An optical sight looks down the hollow vertical axis of a surveying instrument. This part holds the prism that turns its view sideways, and the inner end of the sight tube. Datum: the deck's top face and the vertical axis; angles run from the tube's direction.

The deck has a 16 mm bore, free to 0.8 mm below the top; under it is a hollow shaft of 12 mm bore. There are M2 threads at radius 12, at ±90°. Three M4 screw heads, 7 mm across and 4 high, stand at radius 17, at ±60° and 180°. The prism's round mount is 6 mm across and 8 long, from +3.2 to +11.2, and must be turned to a mark before it is fixed. The tube has an M6 x 0.5 end, its axis at +6.2 and its shoulder 8 mm from the vertical axis. The shoulder is 7.6 mm across, and the tube keeps that width out to 15 mm from the vertical axis.

Leads up to 2 mm thick, already in place, pass down the shaft at 180°. Stray light must be kept down. We need 3,000 a year.

The prism, its bore and the pilot share one axis, so this is a turned part, in 6061 bar. Black anodising damps stray light.

A pilot of 15.96 mm, only 0.7 tall, centres it in what is left of the deck's bore. The 29 mm flange is 2.3 thick and takes two M2 screws. Two notches, milled with an 8 mm cutter, let it sit between the M4 heads at ±60°.

The prism drops into a 6.1 mm bore and rests on a shoulder at 3.2 mm. It can be turned there to its mark and then bonded. Below the shoulder a 4.5 mm hole passes the view.

The tube screws into a side port. A spot face, 8 mm from the axis, gives its shoulder a flat to tighten on. This 8 mm spot face is centred on the port, at +6.2, which leaves 0.2 mm all round the 7.6 mm shoulder. The cutter takes 0.1 mm off the flange's top on its way in. Centred at +6.4 it would miss the flange, but its lower edge would touch the shoulder, with no clearance.

On the far side everything beyond 3.5 mm from the axis is milled away. That clears the third M4 head and leaves a 2.5 mm gap to the shaft's bore wall, so the part can be set in beside leads that are already there. The wall behind the prism is then 0.45 mm, but it carries no load.

The part in OpenSCAD (millimetres):

```openscad
// Prism turret. Heights are the instrument's: the deck's top face lies at z = 125.3. The z axis is the vertical axis, and the tube comes in from -x.

$fn = 96;
eps = 0.01;

CLEAR_M2 = 2.4;
DECK_PILOT_D = 16;
DECK_BOLT_R = 17;
DECK_BOLT_ANGLES = [154, 274];
DECK_TOP = 125.3;
PLUMMET_Z = 131.5;
PLUMMET_ANGLE = 214;
TURRET_TURN = PLUMMET_ANGLE - 180;
TURRET_BOLTS = [[0, -12], [0, 12]];
TURRET_TOP = 138;
TURRET_FLAT = 3.5;
TURRET_SEAT = 8;
TURRET_FLANGE = DECK_TOP + 2.3;
TURRET_FOOT = DECK_TOP - 0.7;
TURRET_PILOT_R = DECK_PILOT_D / 2 - 0.02;
TURRET = [
    [2.25, TURRET_FOOT],
    [TURRET_PILOT_R - 0.2, TURRET_FOOT], [TURRET_PILOT_R, TURRET_FOOT + 0.2],
    [TURRET_PILOT_R, DECK_TOP],
    [14.5 - 0.3, DECK_TOP], [14.5, DECK_TOP + 0.3],
    [14.5, TURRET_FLANGE - 0.3], [14.5 - 0.3, TURRET_FLANGE],
    [9, TURRET_FLANGE],
    [9, TURRET_TOP - 0.5], [9 - 0.5, TURRET_TOP],
    [3.05 + 0.2, TURRET_TOP], [3.05, TURRET_TOP - 0.2],
    [3.05, 128.5],
    [2.25, 128.5]
];

// A hole that runs in toward the z axis from -x.
module radial(radius, z, d, depth) {
    translate([-radius - eps, 0, z])
        rotate([0, 90, 0])
            cylinder(d = d, h = depth + eps);
}

module turret_holes() {
    for (p = TURRET_BOLTS)
        translate([p[0], p[1], DECK_TOP - eps])
            cylinder(d = CLEAR_M2, h = TURRET_FLANGE - DECK_TOP + 2 * eps);

    for (a = DECK_BOLT_ANGLES)
        rotate([0, 0, a - TURRET_TURN])
            translate([DECK_BOLT_R, 0, TURRET_FLANGE - 2.5])
                cylinder(d = 8, h = 2.5 + eps);
}

difference() {
    rotate_extrude()
        polygon(TURRET);

    turret_holes();

    // from the flange's rim inward: the cutter takes 0.1 off the flange's top
    radial(14.5, PLUMMET_Z, 8, 14.5 - TURRET_SEAT);
    radial(TURRET_SEAT, PLUMMET_Z, 6, TURRET_SEAT - 0.2);

    translate([TURRET_FLAT, -15, TURRET_FOOT - eps])
        cube([15 - TURRET_FLAT, 30, TURRET_TOP - TURRET_FOOT + 2 * eps]);
}
```
